- The outer half of a small direct-drive motor that keeps a drone's camera level.
- Datum: back of the motor's base, on the axis; angle 0 at the first output screw.
- Its front face, at 24 mm, is screwed to an arm: M2.5 at 0 and ±130 degrees on an 18 mm circle.
- Shaft: 7.99 mm, to be pressed in.
- Magnet ring: 38.9 mm outside, from 10.5 to 17 mm, to be glued in.
- Base: flange 42 mm across up to 2.2 mm, neck 38.2 mm across up to 7.5 mm. Its inner tube ends at 19 mm, and a wave spring there needs 1.5 mm.
- A 3 mm pin stands out from the neck at 4 mm, at 45 degrees when level. Travel is 45 degrees each way, with a hard stop 2 degrees beyond.
- Load: 0.13 N m; 0.7 kg of camera 87 mm from the face, at 2 g.
- Dust and light rain. 120 a year.

Magnet seat and shaft hole must share one axis, so both are bored in one chucking from 6061 bar.

The shell is 42 mm across, in line with the base's flange, and starts at 2.7 mm, 0.5 mm clear of it. Its 39 mm magnet seat leaves a 1.5 mm wall and ends in a shoulder at 17 mm that sets the ring's height.

The roof runs from 20.5 to 24 mm, which gives the spring its 1.5 mm. It also carries the camera: 0.7 x 9.81 x 2 x 0.087 = 1.2 N m. In a press fit 3.5 mm long and 8 mm across that makes 6 x 1,200 / (8 x 3.5²) = 73 MPa, well under the alloy's yield. The hole is 7.97 mm, for 0.02 mm of interference.

The pin runs in a gap milled through the skirt up to 6 mm. The gap spans 103 degrees: 90 of travel, 2 beyond at each end, and the pin's own width.

CAD program (CadQuery, mm):

```python
"""Roll motor bell."""

from math import atan2, cos, degrees, radians, sin
import cadquery as cq


def polar(radius, angle):
    return radius * cos(radians(angle)), radius * sin(radians(angle))


PIN_PRESS = 0.02
BEARING_688 = (8, 16, 5)
BEARING_SLIDE = 0.01
AXIS_RANGES = ([-150, 150], [-45, 45], [-100, 30])
OVERRUN = 2
AXIS_D = 42
AXIS_LENGTH = 24
OUTPUT_BOLTS = [polar(9, a) for a in (-130, 0, 130)]
AXIS_ROOF = 20.5
AXIS_STATOR = (20, 34, 11, 5.5)
AXIS_MAGNET_D = 39
AXIS_SKIRT = 6
STOP_D = 3
STOP_ANGLE = 180
SKIRT_Z = 2.7
BELL_CLOCKS, STOP_SENSES = (0, 135, 180), (1, -1, 1)  # each bell's angle to its base at rest, and the way its pin then runs

AXIS_MAGNET_Z, AXIS_MAGNET_HEIGHT, AXIS_SHAFT_R = AXIS_STATOR[2] - 0.5, AXIS_STATOR[3] + 1, (BEARING_688[0] - BEARING_SLIDE) / 2
AXIS_HOLE_R, SKIRT_R = AXIS_SHAFT_R - PIN_PRESS / 2, AXIS_MAGNET_D / 2 + 0.3
AXIS_BELL_OUTSIDE = [(AXIS_D / 2, SKIRT_Z), (AXIS_D / 2, AXIS_LENGTH - 1.5), (AXIS_D / 2 - 1.5, AXIS_LENGTH)]
AXIS_BELL_INSIDE = [(SKIRT_R, SKIRT_Z), (SKIRT_R, AXIS_SKIRT), (AXIS_MAGNET_D / 2, AXIS_SKIRT + 0.3), (AXIS_MAGNET_D / 2, AXIS_MAGNET_Z + AXIS_MAGNET_HEIGHT),
                    (AXIS_MAGNET_D / 2 - 0.8, AXIS_MAGNET_Z + AXIS_MAGNET_HEIGHT), (AXIS_MAGNET_D / 2 - 0.8, AXIS_ROOF), (AXIS_HOLE_R, AXIS_ROOF), (AXIS_HOLE_R, AXIS_LENGTH)]


def stop_gap(k):
    """The sector of the skirt through which the stop pin of this axis runs."""
    low, high = sorted(STOP_ANGLE - BELL_CLOCKS[k] + STOP_SENSES[k] * end for end in AXIS_RANGES[k])
    beyond = OVERRUN + degrees(atan2(STOP_D / 2, SKIRT_R))
    start, middle, end = low - beyond, (low + high) / 2, high + beyond
    inner, outer = SKIRT_R - 4, AXIS_D / 2 + 4
    return (
        cq.Workplane("XY")
        .moveTo(*polar(inner, start))
        .lineTo(*polar(outer, start))
        .threePointArc(polar(outer, middle), polar(outer, end))
        .lineTo(*polar(inner, end))
        .threePointArc(polar(inner, middle), polar(inner, start))
        .close()
    )


k = 1

bell = (
    cq.Workplane("XZ")
    .polyline(AXIS_BELL_OUTSIDE + AXIS_BELL_INSIDE[::-1])
    .close()
    .revolve(360, (0, 0), (0, 1))
    .faces(">Z")
    .workplane(origin=(0, 0, 0))
    .pushPoints(OUTPUT_BOLTS)
    .hole(2.5, AXIS_LENGTH - AXIS_ROOF)
    .cut(stop_gap(k).extrude(AXIS_SKIRT))
)

result = bell
```
